Hold and guard the camera of a racing quadcopter; 300 a year, no tooling money.

Datum: midway between two upright posts, at the underside of the plate that closes them. The posts are 12 mm to each side, 5 mm across and 25 mm long, stepped to 4.4 mm over their top 2.5 mm. The plate is screwed down on them and can clamp what surrounds them. It ends 4 mm ahead of their axes.

The camera is 14 mm wide and up to 16 mm high, with a barrel up to 14 mm and M2 side screws 2.5 mm behind its front face. It looks forward, 45 degrees up, and its lead leaves behind.

Propellers of 130 mm turn about axes 68.7 mm to each side and 45.2 mm ahead. Stay 2 mm away from them. Expect 50 N rearward on the lens guard, and 60 °C in a parked car.

With no tooling money, this is one print. PETG stands 60 °C and is stiff enough to keep a guard 2 mm from a propeller.

A box with 1.3 mm walls takes the camera from its open back and narrows to 14.4 x 16.6 mm at the camera's front. The camera's front corners bear on four small flats, and short slots let the M2 screws hold it there. Ahead of the box a round hood, bored 14.3 mm, flares to a 17.8 mm lip round the lens. The lip is cut back at each side to keep the 2 mm.

Two sleeves slip over the posts with a 5.1 mm bore. At the top a 4.5 mm collar sits on the post's step, and the plate nips it by 0.05 mm.

The print stands on the open back. The sleeves then rise at 45 degrees and need no support, and they are cut off flush with the back so that everything starts on the bed.

The part in build123d (millimetres):

```python
"""Camera mount.

It is drawn as it is printed: z = 0 is the open back, z runs along the optical axis and out through the lens, y to the camera's top.
This origin lies 3.3 mm ahead of the datum and 15.2 mm below it.
The places of posts and motors are given from the quadcopter's middle, at its lowest face, with the nose to -y; "frame" brings them over.
"""

import math
from build123d import *

PAD_T = 4  # the quadcopter's lowest layer; the next ones lie on it in turn
PLATE_T = 2
ARM_T = 5
STANDOFF_L = 25
BOTTOM_Z = PAD_T
ARM_Z = BOTTOM_Z + PLATE_T
MID_Z = ARM_Z + ARM_T
DECK_Z = MID_Z + PLATE_T
TOP_Z = DECK_Z + STANDOFF_L
MOTOR_DIAGONAL = 194.28
MOTOR_R = MOTOR_DIAGONAL / 2
ARM_ANGLES = (315, 225, 135, 45)  # front left, front right, rear right, rear left
FRONT_POST = (12, -23.5)
REAR_POST = (10.5, 25.5)
POSTS = [(side * x, y) for x, y in (FRONT_POST, REAR_POST) for side in (1, -1)]
LEAD_IN = 0.3  # at the mouths of the bores, and at the camera's seat
PROP_D, PROP_GAP = 130, 2  # 5.1 inch propellers, and their room to the body: full thrust and the arm's play take 1.4 of it
STANDOFF_D = 5
SPIGOT_L = 2.5
DRILL_ANGLE = 118
SLEEVE_BORE, COLLAR_BORE = 5.1, 4.5
COLLAR_NIP = 0.05  # the top plate beds the collar's cone this far onto the shoulder's edge, so that it can't rattle
SEAT_SLOPE = 1 / math.tan(math.radians(DRILL_ANGLE / 2))  # the collar's seat is a cone of 118 degrees, like the point of a common drill
COLLAR_L = SPIGOT_L + COLLAR_NIP + SEAT_SLOPE * (SLEEVE_BORE - STANDOFF_D) / 2
CAMERA_TILT = 45
CAMERA_Y, CAMERA_Z = -30.8, DECK_Z + 13.8
CAMERA_W, CAMERA_H, CAMERA_CORNER_R = 14.4, 16.6, 0.5  # room for a 14 mm nano camera, the standard width, up to 16 high
CAMERA_SCREW_AT, CAMERA_SCREW_D, CAMERA_SLOT_L = 5.7, 2.2, 3  # M2
CAMERA_FACE_AT = 8.2  # the seat for the corners of the camera's front
BOX_WALL, BOX_CORNER_R, BOX_EDGE_R, CHIN = 1.3, 2.3, 1.2, 2.6
BOX_L, BLEND_R, MOUNT_L = 8.4, 6, 16.8
HOOD_D, HOOD_BORE = 16.7, 14.3
LIP_D, LIP_LAND, LIP_EDGE_R = 17.8, 0.8, 0.5
FRONT_SLEEVE_D, WEB_R, WEB_L = 7.8, 2, 6.5
SCOOP_R, SCOOP_OUT, SCOOP_ANGLE, SCOOP_Z = 3.6, 5.2, -68, DECK_Z + 16.7  # the ball that scoops a window out of each sleeve


def polar(r, angle, x=0, y=0):
    return x + r * math.cos(math.radians(angle)), y + r * math.sin(math.radians(angle))


MOTORS = [polar(MOTOR_R, a) for a in ARM_ANGLES]
CAMERA_AXIS = Location((0, CAMERA_Y, CAMERA_Z), (90 - CAMERA_TILT, 0, 0))
MOUNT_PLACE = CAMERA_AXIS * Pos(0, 0, -CAMERA_SCREW_AT)


def sleeve_bore(length):
    """The bore of a sleeve, down from its collar at z = 0, with a conical seat.

    The flare at its lower end lies below the sleeves, which are cut off higher up; the last chamfer makes their lead-in.
    """
    r, collar_r = SLEEVE_BORE / 2, COLLAR_BORE / 2
    with BuildPart(mode=Mode.PRIVATE) as bore:
        with BuildSketch(Plane.XZ):
            Polygon((0, 0), (0, -length), (r + LEAD_IN, -length), (r, LEAD_IN - length), (r, -COLLAR_L),
                    (collar_r, SEAT_SLOPE * (r - collar_r) - COLLAR_L), (collar_r, 0), align=None)
        revolve(axis=Axis.Z)
    return bore.part


frame = MOUNT_PLACE.inverse()
post_x, post_y = FRONT_POST
cheek_x, box_h, chin = CAMERA_W / 2 + BOX_WALL, CAMERA_H + CHIN + 2 * BOX_WALL, (0, -CHIN / 2)
web_y = post_y - math.sqrt((FRONT_SLEEVE_D / 2 + WEB_R) ** 2 - (post_x - cheek_x - WEB_R) ** 2)
under_top = Plane(frame * Pos(0, 0, TOP_Z))
with BuildPart() as shell:
    # Camera box, which blends into the round hood
    with BuildSketch(Plane.XZ):
        Polygon((0, 0), (box_h, 0), (box_h, BOX_L), (HOOD_D / 2, BOX_L), (HOOD_D / 2, MOUNT_L), (0, MOUNT_L), align=None)
        fillet(vertices().group_by(Axis.X)[1].sort_by(Axis.Y)[0], BLEND_R)
    revolve(axis=Axis.Z)
    with BuildSketch():
        with Locations(chin):
            RectangleRounded(2 * cheek_x, box_h, BOX_CORNER_R)
    extrude(amount=MOUNT_L, mode=Mode.INTERSECT)
    fillet(shell.faces().filter_by(GeomType.TORUS)[0].edges().filter_by(GeomType.CIRCLE, reverse=True), BOX_EDGE_R)
    # Flared lip
    with BuildSketch(Plane.XZ) as lip:
        with BuildLine():
            lip_foot, lip_edge = (HOOD_D / 2, BOX_L + BLEND_R), (LIP_D / 2, MOUNT_L - LIP_LAND)
            Polyline(lip_edge, (LIP_D / 2, MOUNT_L), (0, MOUNT_L), (0, BOX_L + BLEND_R), lip_foot)
            TangentArc(lip_foot, lip_edge, tangent=(0, 1))
        make_face()
        fillet(lip.vertices().group_by(Axis.Y)[-1].sort_by(Axis.X)[-1], LIP_EDGE_R)
    revolve(axis=Axis.Z)
with BuildPart() as seat:  # a cone, so that only its four corners overhang
    with Locations((0, 0, CAMERA_FACE_AT)):
        Cone(CAMERA_H / 2 - LEAD_IN, 0, CAMERA_H / 2 - LEAD_IN, align=(Align.CENTER, Align.CENTER, Align.MIN))
    Box(CAMERA_W, box_h, 2 * MOUNT_L, mode=Mode.INTERSECT)
with BuildPart() as mount:
    # Web that blends one sleeve into the cheek
    with BuildSketch(under_top):
        Polygon((cheek_x - BOX_WALL, web_y), (cheek_x + WEB_R, web_y), FRONT_POST, (cheek_x - BOX_WALL, post_y), align=None)
        with Locations((cheek_x + WEB_R, web_y)):
            Circle(WEB_R, mode=Mode.SUBTRACT)
    extrude(amount=-STANDOFF_L)
    with Locations(chin):
        Box(4 * post_x, box_h, WEB_L, align=(Align.CENTER, Align.CENTER, Align.MIN), mode=Mode.INTERSECT)
    # Sleeve, cut off flush with the back, and its window
    with BuildSketch(under_top):
        with Locations(FRONT_POST):
            Circle(FRONT_SLEEVE_D / 2)
    extrude(amount=-STANDOFF_L)
    split(bisect_by=Plane.XY)
    with Locations(frame * Location((*polar(SCOOP_OUT, SCOOP_ANGLE, *FRONT_POST), SCOOP_Z), (0, 0, SCOOP_ANGLE))):
        Sphere(SCOOP_R, mode=Mode.SUBTRACT)
    mirror(about=Plane.YZ)
    add(shell.part)
    # Room for the camera and its lens
    with BuildSketch():
        with Locations(chin):
            RectangleRounded(CAMERA_W, CAMERA_H + CHIN, CAMERA_CORNER_R)
    with BuildSketch(Plane.XY.offset(CAMERA_FACE_AT)):
        RectangleRounded(CAMERA_W, CAMERA_H, CAMERA_CORNER_R)
    loft(mode=Mode.SUBTRACT)
    add(seat.part, mode=Mode.SUBTRACT)
    with Locations((0, 0, MOUNT_L)):
        CounterSinkHole(HOOD_BORE / 2, HOOD_BORE / 2 + LEAD_IN, depth=MOUNT_L - CAMERA_FACE_AT, counter_sink_angle=90)
    with BuildSketch(Plane.YZ):
        with Locations((0, CAMERA_SCREW_AT)):
            SlotOverall(CAMERA_SLOT_L, CAMERA_SCREW_D, rotation=90)
    extrude(amount=cheek_x + WEB_R / 2, both=True, mode=Mode.SUBTRACT)
    # The lip is eased at each side where a propeller passes
    with Locations(*[frame * Pos(x, y, CAMERA_Z) for x, y in MOTORS[:2]]):
        Cylinder(PROP_D / 2 + PROP_GAP, 2 * STANDOFF_L, mode=Mode.SUBTRACT)
    with Locations(*[frame * Pos(x, y, TOP_Z) for x, y in POSTS[:2]]):
        add(sleeve_bore(STANDOFF_L), mode=Mode.SUBTRACT)
    mouths = [wire for face in mount.faces().filter_by(Plane.XY).group_by(Axis.Z)[0] for wire in face.inner_wires()]
    chamfer([edge for wire in mouths if abs(wire.center().X) > cheek_x for edge in wire.edges()], LEAD_IN)

result = mount.part
```
